A robot's bush trimmer has its motor out to one side, where twigs and clippings strike it. A two-piece guard encloses the motor; this is the half on the blade's side. Datum: the gearhead's front face on the motor's axis, distances toward the motor's rear.
- In front, a round neck 40 mm across, with a 56 mm flange from -5 to 0.
- Gearhead 56 mm across, up to 44 mm; waist 48 mm, up to 48; motor 60 mm, up to 90; encoder 40 mm, up to 99.
- The other half ends 0.5 mm short of the axis plane. It has pilot holes for four 2.9 mm tapping screws, 36 mm to each side, at -10 and 101 mm.
- The two halves hold on to neck and motor by themselves; neither has threads to spare.
- The comb beside the blade lies in a plane 50 mm from the axis.
- Three a year.

With no threads to use, the guard must grip what it encloses. This half stops 0.5 mm short of the axis plane, so a 1 mm gap stays open and the two screws at -10 mm clamp both halves on the 40 mm neck. A rib 3.6 mm thick drops into the 4 mm waist between gearhead and motor, and keeps the guard from sliding along. Its bore is the waist's own 48 mm, so the two screws at 101 mm clamp it there.

The shell is a half round of 34 mm radius with 2 mm walls. It clears the 60 mm motor by 2 mm, and twigs slide off it. It runs from -15 to 106 mm; the end wall that grips the neck is 3 mm thick, the other 2. Four ears at the seam give each screw head a flat seat and a 6 mm well for the driver.

Sintered PA12 is tough enough for knocks, and the inner rib needs no tooling at three a year.

CAD program (CadQuery, mm):

```python
"""Guard front. z = 0 lies 57 mm in front of the gearhead's front face; +z runs toward the motor's rear and +x toward the blade."""

import cadquery as cq

SIDES = (-1, 1)  # right, left
LEAD_IN = 0.3
GEARBOX = 62
NECK_D = 40
NECK_LENGTH = 57
MOTOR_WAIST = (48, 44, 48)  # across, and from where to where behind the gearhead's face
GUARD_FROM, GUARD_TO, GUARD_R, GUARD_WALL, GUARD_GAP = 73, 194, 34, 2, 1

GUARD_Z = (GUARD_FROM - GEARBOX / 2, GUARD_TO - GEARBOX / 2)


def guard_holes():
    """A workplane under the screw heads, with a point at each screw."""
    points = [(y * (GUARD_R + 2), z) for y in SIDES for z in (GUARD_Z[0] + 5, GUARD_Z[1] - 5)]
    return cq.Workplane("YZ", origin=(4, 0, 0)).pushPoints(points)


def waist_rib():
    """The rib that clamps the waist between gearhead and motor."""
    inside, outside = MOTOR_WAIST[0] / 2, GUARD_R - GUARD_WALL / 2
    low, high = NECK_LENGTH + MOTOR_WAIST[1] + 0.2, NECK_LENGTH + MOTOR_WAIST[2] - 0.2
    return (
        cq.Workplane("XZ")
        .polyline([
            (inside + LEAD_IN, low),
            (outside, low),
            (outside, high),
            (inside + LEAD_IN, high),
            (inside, high - LEAD_IN),
            (inside, low + LEAD_IN),
        ])
        .close()
        .revolve(360, (0, 0), (0, 1))
    )


def make_motor_guard():
    """The front half of the guard that clamps the neck, and by a rib the waist between gearhead and motor."""
    low, high = GUARD_Z
    guard = (
        cq.Workplane("XY", origin=(0, 0, low))
        .circle(GUARD_R)
        .extrude(high - low)
        .edges("%CIRCLE")
        .fillet(2)
    )
    guard = guard.union(guard_holes().circle(9 / 2).extrude(-16))

    cavity = (
        cq.Workplane("XY", origin=(0, 0, low + GUARD_WALL + 1))
        .circle(GUARD_R - GUARD_WALL)
        .extrude(high - low - 2 * GUARD_WALL - 1)
    )
    guard = guard.cut(cavity).union(waist_rib())

    rear = cq.Workplane("XY", origin=(GUARD_GAP / 2, 0, low - 1)).box(
        80, 120, high - low + 2, centered=(False, True, False)
    ).translate((-80, 0, 0))
    neck = cq.Workplane("XY", origin=(0, 0, low)).circle(NECK_D / 2).extrude(GUARD_WALL + 1)
    guard = guard.cut(rear).cut(neck)

    return guard.cut(guard_holes().circle(3.2 / 2).extrude(-4)).cut(guard_holes().circle(6 / 2).extrude(20))


result = make_motor_guard()
```
